A gas strut that balances an autoclave's lid needs a fixed pivot at its foot, held out from a horizontal frame rail inside the cabinet. The rail is a rectangular steel tube, 20 mm wide and 25 mm high; from its inner face as datum, the middle of the strut's 10 mm wide eye lies 34 mm inboard, and a side panel lies flat against the rail's outer face, so nothing may stand out there. The eye turns on a bought shoulder screw with a shoulder 8 mm in diameter and 12 mm long and an M6 thread 11 mm long, and pushes down with up to 338 N; two pivots go into each machine, 600 a year.

The strut's eye has to run centred on a 12 mm shoulder, so the post's face stands 6 mm short of the eye's middle, 28 mm from the rail. The post then runs on through both walls of the rail and ends flush with its outer face, which makes it 48 mm long. Held in two walls, it cannot tip under the offset load.

It is turned from 16 mm S235 bar. At the rail's inner face the bending stress is 338 × 34 / 402 = 29 MPa, and 16 mm still leaves about 4.5 mm of the 25 mm tube above and below.

The M6 thread is 13 mm deep for the screw's 11 mm, so the shoulder seats before the thread runs out. The drilled hole goes on to 17 mm to give the tap room. Both ends have 0.5 mm chamfers, which help the post into the rail. It is welded in and powder coated with the frame, with the thread masked.

The part in build123d (millimetres):

```python
"""Rail post.

z = 0 is the face that takes the screw, 28 mm inboard of the rail's inner face.
z points inboard, so the rail's inner face lies at z = -28 and its outer face at z = -48.
"""

from build123d import *

TUBE = 25
RAIL_W = 20
POST_X = 301.5
POST_OUT = POST_X + TUBE / 2
SIDE_X = POST_OUT + RAIL_W
PIN_Z = 1075
LID_Z = 1037
RING_T = 20
RING_TOP = LID_Z + RING_T
PIN_FLAT = 6
WHEEL_TOP = PIN_Z + PIN_FLAT
POST_D = 16
STRUT_PIN = 12
RAM_PIN = 20
RAM_Z = 1139
EDGE = 0.5  # chamfer on turned ends
STRUT_X = 280
STRUT_FACE, RAM_FACE = STRUT_PIN / 2, RAM_Z - RAM_PIN / 2
POST_LENGTHS = {"lid": 64, "rail": SIDE_X - STRUT_X - STRUT_FACE, "ring": RAM_FACE - RING_TOP, "wheel": RAM_FACE - WHEEL_TOP}
DOWN = (Align.CENTER, Align.CENTER, Align.MAX)
POST_TAP, POST_DRILL = 13, 17
length = POST_LENGTHS["rail"]

with BuildPart() as post:
    Cylinder(POST_D / 2, length, align=DOWN)
    chamfer(post.edges().filter_by(GeomType.CIRCLE), EDGE)
    Hole(5 / 2, POST_DRILL)
    Hole(6 / 2, POST_TAP)

result = post.part
```
